Inside a sewer camera's 68 mm bore, a chassis part must carry the circuit board and link the rear bulkhead to the lens plate, 252.5 mm ahead of it. Both neighbours have two M3 holes, 14 mm apart and 26 mm below the bore's axis. The board stands on four M3 posts, 36 mm apart across and 46 and 166 mm from the bulkhead; their feet lie 17.5 mm below the axis. The optics, about 0.25 kg, also rest on the bore. The whole chassis slides out for service. Twenty are needed a year, for a dry interior that gets knocks from outside.

A single bent sheet replaces a plate with two brackets. I take 2 mm 5052-H32, which bends without cracking at a 2 mm inside radius, and cut it by laser.

The flat top lies 17.5 mm below the axis and is 52 mm wide. Its lower corners are then 32.5 mm from the axis, inside the 34 mm radius of the bore.

Each end turns down 13 mm to form a foot with two 3.4 mm holes, 8.5 mm below the top. A foot as wide as the tray would reach 40 mm from the axis and not go in. So the tray narrows to 26 mm over a 25 mm taper at each end, which brings the feet's corners to 33.2 mm.

The feet are drilled after bending, so the bend's tolerance does not shift the holes. Four 3.4 mm holes in the top take the board's posts.

CAD program (CadQuery, mm):

```python
"""Tray. Along y, its top on z = 0."""

import cadquery as cq

CLEAR = {1.6: 1.8, 3: 3.4, 5: 5.5, 6: 6.6, 8: 9, 12: 13}  # clearance holes
TUBE_Y = -146
BULKHEAD_L = 80
TRAY_T, TRAY_W, TRAY_TOP, TRAY_FOOT, TRAY_FOOT_W, TRAY_BEND, TRAY_TAPER = 2, 52, -17.5, 13, 26, 2, 25
TRAY_SCREWS = ((-7, -26), (7, -26))
LENS_PLATE_Y = 186.5
TRAY_Y = TUBE_Y + BULKHEAD_L
TRAY_L = LENS_PLATE_Y - TRAY_Y
BOARD_Y = 40
BOARD_HOLES = [(x, y) for x in (-18, 18) for y in (-60, 60)]
TRAY_HOLES = [(x, BOARD_Y + y - TRAY_Y) for x, y in BOARD_HOLES]


def tray_plan(y0, y1):
    """The tray's outline; it narrows to its two feet, which reach to y0 and y1."""
    side = [(TRAY_FOOT_W / 2, y0), (TRAY_FOOT_W / 2, TRAY_FOOT), (TRAY_W / 2, TRAY_FOOT + TRAY_TAPER),
            (TRAY_W / 2, TRAY_L - TRAY_FOOT - TRAY_TAPER), (TRAY_FOOT_W / 2, TRAY_L - TRAY_FOOT), (TRAY_FOOT_W / 2, y1)]
    return (
        cq.Workplane("XY")
        .polyline(side + [(-x, y) for x, y in side[::-1]]).close()
        .pushPoints(TRAY_HOLES).circle(CLEAR[3] / 2)
    )


inside = (
    cq.Workplane("XY", origin=(0, TRAY_L / 2, -TRAY_FOOT))
    .box(TRAY_W, TRAY_L - 2 * TRAY_T, TRAY_FOOT - TRAY_T, centered=(True, True, False))
    .edges("|X and >Z").fillet(TRAY_BEND)
)
screws = (
    cq.Workplane("XZ")
    .pushPoints([(x, z - TRAY_TOP) for x, z in TRAY_SCREWS])
    .circle(CLEAR[3] / 2).extrude(-TRAY_L)
)
tray = (
    tray_plan(0, TRAY_L).extrude(-TRAY_FOOT)
    .faces("<Y or >Y").edges(">Z").fillet(TRAY_BEND + TRAY_T)
    .cut(inside)
    .cut(screws)
)

result = tray
```
